An industrial robot keeps its position count with a battery board of 28 x 184 x 1.6 mm, which hangs 6 mm below the lid to be designed here, from six points at (±9, ±87) and (±9, 0) mm from the lid's middle. The lid closes a window of 32 x 196 mm, on the same middle, in the flat roof of a cast aluminium box; the roof measures 57 x 244 mm, and a 1 mm rubber gasket between the two has to be squeezed to 0.8 mm all round. It must keep out oil mist and hosed water, comes off whenever a cell is changed, carries nothing but the board, and is needed 1,000 times a year.

The lid has almost no load; its work is to press a gasket evenly and to come off easily. A flat plate of 2 mm DC01, laser-cut and painted, does that without a press tool.

At 54 x 240 mm it stays inside the roof and overlaps the window by 11 mm along its sides and 22 mm at its ends. Eight 4.5 mm holes take M4 screws. Along each side they stand at y = ±36 and ±109, so no stretch between screws is longer than 73 mm and the thin plate need not bridge far. The four middle ones sit at x = ±22, which leaves 3.75 mm of gasket between hole and window.

Inside the gasket the plate has no holes at all. The board's six supports are to be welded to its underside, so no screw makes a leak path. The corners are rounded to 8 mm.

The model, in CadQuery:

```python
"""Battery lid."""

import cadquery as cq


def corners(x, y):
    return [(x, y), (-x, y), (-x, -y), (x, -y)]


CLEARANCE = {3: 3.4, 4: 4.5, 5: 5.5, 6: 6.6, 8: 9, 10: 11, 12: 13.5, 16: 18}  # ISO 273, medium; only M16 is wider than its 17.5
SHEET = 2
LID_SIZE = (54, 240)
LID_BOLTS = corners(19, 109) + corners(22, 36)

lid = (
    cq.Workplane("XY")
    .rect(*LID_SIZE)
    .extrude(SHEET)
    .edges("|Z")
    .fillet(8)
    .faces(">Z")
    .workplane(origin=(0, 0, SHEET))
    .pushPoints(LID_BOLTS)
    .hole(CLEARANCE[4])
)

result = lid
```
